An electrical cabinet stands on a shelf behind a steel column, and its top needs tying back so that it doesn't rock when the column turns or someone hauls on the open door. Allow for 500 N, pulling or pushing.

Datum: the column's rear face and its centreline. The cabinet's back is 480 mm behind that face, and its top is 1,330 mm above the floor. Both have two holes for M6 at 1,295 mm, 155 and 195 mm left of the centreline; those in the column are tapped, those in the cabinet's thin back are plain. The column's wall is 10 mm thick, and a counterweight slides inside it with 1 mm to spare, so no bolt may come through.

Cables climb the column up to 118 mm left of the centreline, and the column ends at 225 mm. Nothing should stand above the cabinet's top. One per machine, 40 a year.

The two faces are parallel, so a strip with both ends folded down bridges them: a flat U, 480 mm long over its legs. It is laser cut from 6.35 mm S235 and bent twice. Bolts through the legs take pull and push directly.

The web lies level with the cabinet's top and the legs hang down 55 mm, so nothing stands higher. At 70 mm wide it covers 140 to 210 mm from the centreline, between the cables and the column's edge.

The bolts sit 35 mm below the web, clear of the bend. There 500 N bends a leg with about 16 N m; on a section of 70 x 6.35 mm that is 34 MPa. The holes are 7.6 mm for M6 and lie in line through both legs. The play takes up the error between the shelf, the cabinet and the column's threads in height and sideways. Lengthways there is none, so a gap at the cabinet is packed with washers before the bolts are tightened. If the cabinet stands too close for the stay to go in, the shelf's bolts, which have 1 mm of play each way, are slackened and the cabinet is tipped back.

An M6 head seats on only about 8.9 mm, so by itself it has no seat on one side when its bolt lies 0.8 mm off the middle of the hole. Each head therefore sits on a plain washer, 12 mm wide and 1.6 mm thick. Bolts 16 mm long then reach 8 mm into the column's wall; those at the cabinet, with a washer and nut inside, are 20 mm long. Don't mix them up: a 20 mm bolt in the column would come 2 mm through its wall and foul the counterweight.

The part in build123d (millimetres):

```python
"""Cabinet stay.

The origin lies on the column's rear face, 175 mm left of its centreline and level with the cabinet's top.
z points to the cabinet, y points down.
"""

import math
from build123d import *

Z = Vector(0, 0, 1)
T6 = 6.35
CLEAR = {4: 4.5, 5: 5.5, 6: 6.6, 8: 9, 10: 11, 12: 13.5, 14: 16, 16: 17.5, 20: 22}  # ISO 273, medium; M14 is 0.5 wider
COLUMN = 450
HALF = COLUMN / 2
CABINET_Y = 705
STAY_W = 70
STAY_LEG = 55
STAY_SCREWS = [(-20, 35), (20, 35)]
STAY_L = CABINET_Y - HALF
STAY_SECTION = [(STAY_LEG, 0), (0, 0), (0, STAY_L), (STAY_LEG, STAY_L)]


def beside(points, distance):
    """The open polyline that runs at a distance to the left of another."""
    points = [Vector(p) for p in points]
    normals = [Z.cross((b - a).normalized()) for a, b in zip(points, points[1:])]
    return [tuple(p + (a + b) * (distance / (1 + a.dot(b))))[:2] for p, a, b in zip(points, normals[:1] + normals, normals + normals[-1:])]


def bend_radius(thickness):
    return math.ceil(1.2 * thickness)


def folded(points, thickness):
    """The section of a folded sheet that lies to the right of a polyline."""
    other, radius = beside(points, -thickness), bend_radius(thickness)
    with BuildSketch() as section:
        Polygon(*other, *points[::-1], align=None)
        for k in range(1, len(points) - 1):
            a, b, c = (Vector(p) for p in points[k - 1:k + 2])
            left = (b - a).cross(c - b).Z > 0
            for corner, inner in ((points[k], left), (other[k], not left)):
                fillet(section.vertices().sort_by_distance((*corner, 0))[0], radius if inner else radius + thickness)
    return section.sketch


with BuildPart() as stay:
    extrude(Plane.YZ * folded(STAY_SECTION, T6), amount=STAY_W / 2, both=True)
    with Locations(*STAY_SCREWS):
        Hole(CLEAR[6] / 2 + 0.5)  # so wide that each bolt's head needs a washer

result = stay.part
```
